- Connects a vacuum regulator's body to its base and houses a non-return disc.
- Datum: top face of the base, z = 0, on the common axis.
- Base: G1/4 port, threaded 8.6 deep, with an O-ring 13 x 1.5 in a recess 16.8 across.
- Union nut M35 x 1.5: must stay captive yet turn freely. Its lip is 2.5 thick with a 29.6 hole; the bore behind the lip is 33.3.
- Valve body: lands at z = 7. Bore 27, with a groove 31 across and 1.6 deep at its mouth for an O-ring 26 x 2. A web closes the bore at z = 16, but for the disc's seat, which stands 1 mm down from it and is 12.4 across at its root.
- Rubber disc, 13 x 2: shuts upward on a seat at z = 15 and must drop 1.5 mm to open.
- Disc spring: 6.4 outside, 12 long when fitted.
- Air passes down the middle, at least 4 mm clear, under up to full vacuum.
- Fitted by hand from above.
- 3,000 needed a year.

One piece can hold the nut, locate the body and guide the disc, so I mould it in PP-GF30, stiff enough for a clamped flange.

A G1/4 shank 6.5 mm long screws into the base. Above it a 19.2 mm neck passes through the nut, and a 32.4 mm flange, 3.5 mm thick, keeps the nut's lip below it with 1 mm of play. Because the nut hides the outside, the housing is driven from within, by a hexagon socket for a 10 mm key.

A low ring on the flange, 26.2 mm across, centres the O-ring and enters the body's bore. The spring stands in a 7 mm pocket over a hole of at least 5 mm.

Six posts round the socket do two jobs. Their inner steps stop the disc after 1.5 mm, and their taller outer parts guide its edge with 0.4 mm clearance. Air flows between them. All of this draws straight off the core; only the thread needs an unscrewing sleeve.

The part in build123d (millimetres):

```python
"""Check housing."""

from build123d import *

DRAFT = 1                                                   # degrees, on moulded walls
CUT = Mode.SUBTRACT
G14 = (13.16, 1.337)
G14_R = G14[0] / 2
G14_SHORT = 6.5
BASE_H = 23
BODY_Z = 30
UNION_FLANGE = 32.4
TAIL_T = 3.5
DISC_D, DISC_T, DISC_Z, DISC_LIFT = 13, 2, 36, 1.5
CHECK_SPRING = (0.5, 6.4, 14, 13, 12)


def turned(*points, mode=Mode.ADD):
    """Revolves the outline (radius, height) about Z; a third number rounds that corner."""
    with BuildSketch(Plane.XZ) as outline:
        Polygon(*[p[:2] for p in points], align=None)
        for p in points:
            if len(p) > 2:
                fillet(outline.vertices().sort_by_distance((p[0], p[1], 0))[0], p[2])
    return revolve(outline.sketch, Axis.Z, mode=mode)


with BuildPart() as housing:                            # holds the union nut captive; a hexagon key of 10 screws it in
    top, seat = BODY_Z - BASE_H, DISC_Z - CHECK_SPRING[4] - BASE_H
    turned((2.5, -G14_SHORT), (G14_R, -G14_SHORT), (G14_R, 0), (9.6, 0), (9.7, top - TAIL_T), (UNION_FLANGE / 2, top - TAIL_T), (UNION_FLANGE / 2 - 0.05, top), (13.1, top),
           (13.05, top + 2.8), (11.2, top + 2.8), (11.1, top), (3.55, top), (3.45, seat), (2.65, seat))
    with BuildSketch(Plane.XY.offset(top)):
        RegularPolygon(5.15, 6, major_radius=False, rotation=30)
    extrude(amount=-4.5, taper=DRAFT, mode=CUT)
    for inner, z in ((5.4, DISC_Z - DISC_LIFT), (DISC_D / 2 + 0.3, DISC_Z + DISC_T + 0.5)):  # six posts stop and guide the disc
        with BuildSketch(Plane.XY.offset(top)):
            with PolarLocations((inner + 9) / 2, 6):
                Rectangle(9 - inner, 2 + (inner < 6) * 0.4)
        extrude(amount=z - BODY_Z, taper=DRAFT)

result = housing.part
```
